Inside a robot's forearm, this shaft brings the drive from a gear at the rear to a reducer at the front. Two more shafts run inside it.

From its rear end:
- gear hub, bore Ø55, from 0 to 70, to stay tight;
- reducer input, bore Ø55, from 675 to 731, which must slide on at assembly;
- lip seals run on its Ø55 outside at 74 to 82 and 654 to 662;
- the next shaft inside is Ø34 and turns at its own speed. A seal 34 × 45 × 7 must fit in each end to keep the gap between them dry.

It carries 14 N m, 34 at peak and 68 in an emergency stop, at up to 2,400 rpm. Yearly need: 300.

Torque hardly matters: 68 N m on this section gives 68,000 / 20,600 mm³ = 3.3 MPa. What must pass through it sets the size.

Drawn 42CrMo4 tube of 2 3/16 × 1/4 inch grinds to Ø55 and already has a 42.9 mm bore, 4.4 mm clear of the inner shaft all round. I cut it to 727 mm and leave the bore as drawn. Only the ends are opened to Ø45 for the seals, 7.8 mm deep with a lead-in.

The wall is 6 mm. A standard key for Ø55 needs a seat 6 mm deep and would leave practically no wall, so I use low 8 × 5 keys, 40 mm long, in seats 3 mm deep.

The first 70 mm are ground to 55.04 for a press fit in the gear; the rest is 54.96 and slides. Both ends have a 1.5 mm nose to protect the seal lips. The outer seals also pass over the front keyseat on the way to their tracks, so a thin fitting sleeve must cover its edges at assembly. The tracks under the seals are induction-hardened, while the keyseats stay tough.

The model, in FreeCAD:

```python
"""J4 shaft. z runs forward from the elbow's axis, so the shaft's rear end, from which the brief counts, lies at z = 180."""

import FreeCAD as App
import Part
from FreeCAD import Vector

PLAY, TIGHT = 0.04, 0.02  # off the shaft for a slip fit; onto it for a press fit
LEAD_IN, NOSE = 0.8, 1.5
KEYS = {55: (8, 5, 3)}  # shaft: width, height, depth in the shaft; the thin-walled tubes take the low key of DIN 6885-3
SHAFTS = {4: (55, 42.9, 180, 907)}  # diameter, bore, from, to
J5_SEAL = (34, 45, 7)


def keyseat(shaft, z, length):
    """A round-ended keyseat on the shaft's +x side, with its middle at z."""
    width, _, depth = KEYS[shaft]
    x, r = shaft / 2 - depth, width / 2
    low, high = z - length / 2 + r, z + length / 2 - r
    outline = Part.Wire([
        Part.LineSegment(Vector(x, -r, low), Vector(x, -r, high)).toShape(),
        Part.Arc(Vector(x, -r, high), Vector(x, 0, high + r), Vector(x, r, high)).toShape(),
        Part.LineSegment(Vector(x, r, high), Vector(x, r, low)).toShape(),
        Part.Arc(Vector(x, r, low), Vector(x, 0, low - r), Vector(x, -r, low)).toShape(),
    ])
    return Part.Face(outline).extrude(Vector(10, 0, 0))


d, bore, start, end = SHAFTS[4]
seat = 70

# Tight over seat at one end, and a sliding fit elsewhere.
tight_r = (d + 2 * TIGHT) / 2
slip_r = (d - PLAY) / 2

# a seal seat with a lead-in at each end of the bore
_, outside, width = J5_SEAL
seal_r = outside / 2
seal_depth = width + LEAD_IN

profile = [
    (bore / 2, start + seal_depth),
    (seal_r, start + seal_depth),
    (seal_r, start + LEAD_IN),
    (seal_r + LEAD_IN, start),
    (tight_r - NOSE, start),
    (tight_r, start + NOSE),
    (tight_r, start + seat),
    (slip_r, start + seat),
    (slip_r, end - NOSE),
    (slip_r - NOSE, end),
    (seal_r + LEAD_IN, end),
    (seal_r, end - LEAD_IN),
    (seal_r, end - seal_depth),
    (bore / 2, end - seal_depth),
]
points = [Vector(r, 0, z) for r, z in profile]
section = Part.Face(Part.makePolygon(points + points[:1]))
shaft = section.revolve(Vector(0, 0, 0), Vector(0, 0, 1), 360)

for z, length in [(210, 40), (878, 40)]:
    shaft = shaft.cut(keyseat(d, z, length))

result = shaft
Part.show(result)
```
